Oil spurts upwards from four exhaust ports inside our vacuum pump, straight towards the gas outlet in the case roof. We need a shield over them; 3,000 a year.

The datum is the front fixing, an M4 thread in the flat top of the pumping unit. x runs rearward and y across. A second M4 thread is at x 93.

- Ports: 8 mm, at y 5 and x 36, 52, 116.5 and 132.5, in wells 16 mm deep that span y −24 to 13.
- Each well overflows at its y −24 side, over a weir 9 mm below the top. Gas and oil must get out there.
- Gas outlet: 20 mm, at x 75.5, y 4, in the roof.
- Keep clear of the bracket at x −9.5, a 32 mm inlet tube at x 30.5, y 41, and a 14 mm tube at x 153, y −1.

The rear pair of ports can push up with 0.03 N/mm² × 101 mm² = 3 N. The surroundings are warm oil mist.

A flat plate is enough here, because the top of the pumping unit already stands 16 mm above the ports. I laser-cut it from 1.5 mm galvanised sheet, with no bends, and tumble off the burrs.

It measures 146 × 42 mm. Lengthways it runs from 5.5 mm in front of the first screw to 140.5 mm behind it. That covers the last port with 4 mm to spare and stays 5.5 mm from the rear tube. Across, it covers 21 mm to each side of the screws. On the weir side it therefore stops 3 mm short of the well's edge, and gas and oil escape sideways instead of upwards.

Two 4.5 mm holes take the M4 screws. The rear end overhangs the second screw, and the jets push up about 31.5 mm beyond it. Across that hole the stress is 3 × 31.5 / (37.5 × 1.5² / 6) = 7 MPa, so the plate needs no ribs or third screw.

The model, in CadQuery:

```python
"""Splash baffle.

The origin is the middle of the underside, and x runs forward, against the brief's x:
the front screw is at x 67.5 and the rear one at x -25.5.
"""

import cadquery as cq

PAPER = 0.5
CLEAR = {3: 3.4, 4: 4.5, 5: 5.5, 6: 6.6}
FRONT_T = 18
FIRST_L = 70
MIDDLE_T = 28
FRONT_X = -PAPER - FRONT_T
FIRST_X = FRONT_X - FIRST_L
MIDDLE_X = FIRST_X - MIDDLE_T
SPLASH = (146, 42, 1.5)
SPLASH_X = -77
SPLASH_SCREWS = [FRONT_X + FRONT_T / 2, MIDDLE_X + MIDDLE_T / 2]

result = (
    cq.Workplane("XY")
    .box(*SPLASH, centered=(True, True, False))
    .edges("|Z")
    .fillet(3)
    .faces(">Z")
    .workplane(origin=(0, 0, 0))
    .pushPoints([(x - SPLASH_X, 0) for x in SPLASH_SCREWS])
    .hole(CLEAR[4])
)
```
